- What it does: holds a cab door shut, and lets the driver open it from inside without a key.
- Datum: the axis of the lock's spindle and the door's outer face.
- The spindle ends in a 9 mm square that starts 53 mm behind the outer face and is 3.5 mm long. An M6 screw with an 18 mm washer goes into its end.
- Outside, a lever with a key cylinder is fixed to the same spindle.
- The door post's edge is 55 mm from the spindle, toward the door's free edge. The post's inside face is 52 mm behind the door's outer face.
- The door's inner lining is 29 mm behind the outer face.
- A quarter turn opens the door.
- Pull at the post: 100 N.
- Damp and dust; 24 a year.

One strip can be both bolt and handle, so the lock needs no second lever inside. It is laser cut from 4 mm S235, 24 mm wide, bent once and zinc plated. That takes no tooling.

One end reaches 66 mm from the spindle and so laps the post by 11 mm. It lies 53 mm behind the door's face, which leaves 1 mm of play to the post. The other end runs 80 mm the opposite way and turns 40 mm into the cab as a grip. Fingers have 24 mm between strip and lining. Sharp cut edges and square corners on the grip can cut a hand. So its two free corners are rounded to 5 mm, and all outer edges are broken by 0.5 mm before plating.

The hole is 9.2 mm square. The spindle's square is 0.5 mm shorter than the strip is thick, so the washer clamps the strip and not the spindle. Beside the hole 14.8 mm of width is left. There, with the outer edges broken, 100 N at 60 mm gives 155 MPa, below the yield of S235.

The strip turns with the outer lever, so a key that blocks the lever also shuts the driver in. The lock's designer is therefore asked for a lock whose key uncouples the outer lever and leaves the spindle free to turn from inside. The spindle keeps its square and its depth, so the strip fits it unchanged. A locked lever then no longer holds the strip, and the grip's weight would turn it open with 0.026 Nm. So the lock is also asked to hold its spindle by friction with 0.3 Nm, over ten times as much, to allow for jolts.

With a lock that blocks the spindle, the strip opens the door without a key only while the lock is unlocked, and the need is missed. The strip isn't released for making until the other lock is chosen. The model shows only the strip.

The model, in FreeCAD:

```python
"""Door cam."""

import math
import FreeCAD as App
import Part
from FreeCAD import Vector

LATCH_DEPTH = 53
CAM_REACH = 66
CAM_T = 4
GRIP_R = 5  # rounds the grip's free corners


def bend(centre, radius):
    """The start, middle and end of the bend's arc, from its top to its -x side."""
    d = radius * math.sqrt(0.5)
    return centre + Vector(0, 0, radius), centre + Vector(-d, 0, d), centre + Vector(-radius, 0, 0)


def make_door_cam():
    """Its tail is the handle inside the cab."""
    half = 12
    x, top = -80, -LATCH_DEPTH
    end = top - 40
    inside = 5
    outside = inside + CAM_T

    centre = Vector(x + outside, -half, top - outside)
    o1, o2, o3 = bend(centre, outside)
    i1, i2, i3 = bend(centre, inside)
    a = Vector(CAM_REACH, -half, top)
    b = Vector(x, -half, end)
    c = Vector(x + CAM_T, -half, end)
    d = Vector(CAM_REACH, -half, top - CAM_T)
    section = Part.Wire([
        Part.LineSegment(a, o1).toShape(),
        Part.Arc(o1, o2, o3).toShape(),
        Part.LineSegment(o3, b).toShape(),
        Part.LineSegment(b, c).toShape(),
        Part.LineSegment(c, i3).toShape(),
        Part.Arc(i3, i2, i1).toShape(),
        Part.LineSegment(i1, d).toShape(),
        Part.LineSegment(d, a).toShape(),
    ])
    part = Part.Face(section).extrude(Vector(0, 2 * half, 0))

    # All outer edges are also broken by 0.5 before plating, which isn't drawn
    corners = [
        e for e in part.Edges
        if abs(e.CenterOfMass.z - end) < 1e-3 and abs(abs(e.CenterOfMass.y) - half) < 1e-3
    ]
    part = part.makeFillet(GRIP_R, corners)

    flats = 9.2
    hole = Part.makeBox(flats, flats, CAM_T + 2, Vector(-flats / 2, -flats / 2, top - CAM_T - 1))
    return part.cut(hole)


result = make_door_cam()
Part.show(result)
```
